A low hood at the front of a mobile robot backs its foam bumper and houses a laser scanner. This piece closes the hood from above. Seen from the top, the hood's 1.5 mm aluminium wall runs from a 620 mm wide open rear to a 180 mm nose 154 mm further forward, with 21.5 mm outside radii at the nose corners. The foam fits round the same outline and should end level with the piece's upper face. The scanner's body is 106 mm long and 102 mm wide with 12 mm corners, centred 81 mm ahead of the rear edge, and is lowered in from above. Someone wiping the scanner may press with 50 N. Indoor use, 50 a year.

I cut the top from flat 5052 sheet, the same family as the wall, so the two can be welded and coated together. Its outline is the wall's outer outline, which leaves the foam a continuous edge to fit against.

The scanner needs an opening of 110 × 106 mm with 14 mm corners, which gives 2 mm of play all round for lowering it in. That leaves a strip only 26 mm wide behind it, along the unsupported rear edge, and this strip sets the thickness.

Taken as a beam across the 106 mm opening, 50 N in the middle gives 1,325 Nmm. At 3 mm the section is 39 mm³ and the stress 34 MPa. At the wall's 1.5 mm it would be four times that and the strip would bend eight times as far, so I use 3 mm. The piece needs no folds.

The strip's ends have no wall under them. The sheet beside the opening holds them, and the nearest wall is 137 mm away. Each side carries 25 N over that distance, 3,425 Nmm, into the top of a sloping wall 268 mm long. In 1.5 mm sheet that is 100 mm³ and 34 MPa on average, which the wall bears. Being 105 mm high, it tilts by about 0.023 rad, so the strip's ends go down some 3 mm under the hand. This counts on a weld along both sloping sides, right up to their rear ends.

The part in OpenSCAD (millimetres):

```openscad
// Hood top. Forward is -x and the rear edge lies at x = -181; z is the height above the floor, with the upper face at 188.

$fn = 96;

eps = 0.01;
shell_t = 1.5;
front_x = -180;
bracket_t = 3;
bumper_angle = 35;
hood_z = 188;
hood_x = -335;
hood_nose_half = 90;
hood_r = 20;
scanner_x = -262;
scanner_size = [106, 102];

hood_back = front_x - 1;
bumper_sweep = tan(bumper_angle);
hood_half = hood_nose_half + (hood_back - hood_x) / bumper_sweep;


module prism(z0, z1) {
    translate([0, 0, z0])
        linear_extrude(z1 - z0)
            children();
}


module rounded(size, r, at = [0, 0]) {
    translate(at)
        offset(r)
            square([size[0] - 2 * r, size[1] - 2 * r], center = true);
}


// The two nose corners are rounded; the rear corners stay sharp.
module hood_plan() {
    r = hood_r + shell_t;
    arc_x = hood_x + r;
    arc_y = hood_nose_half - r * tan(bumper_angle / 2);
    steps = 14;
    nose = [for (i = [0:steps])
        let (a = 180 - bumper_angle * (1 - i / steps))
        [arc_x + r * cos(a), arc_y + r * sin(a)]];

    polygon(concat(
        [[hood_back, hood_half]],
        nose,
        [for (i = [steps:-1:0]) [nose[i][0], -nose[i][1]]],
        [[hood_back, -hood_half]]
    ));
}


difference() {
    prism(hood_z - bracket_t, hood_z)
        hood_plan();
    prism(hood_z - bracket_t - eps, hood_z + eps)
        rounded([scanner_size[0] + 4, scanner_size[1] + 4], 14, [scanner_x, 0]);
}
```
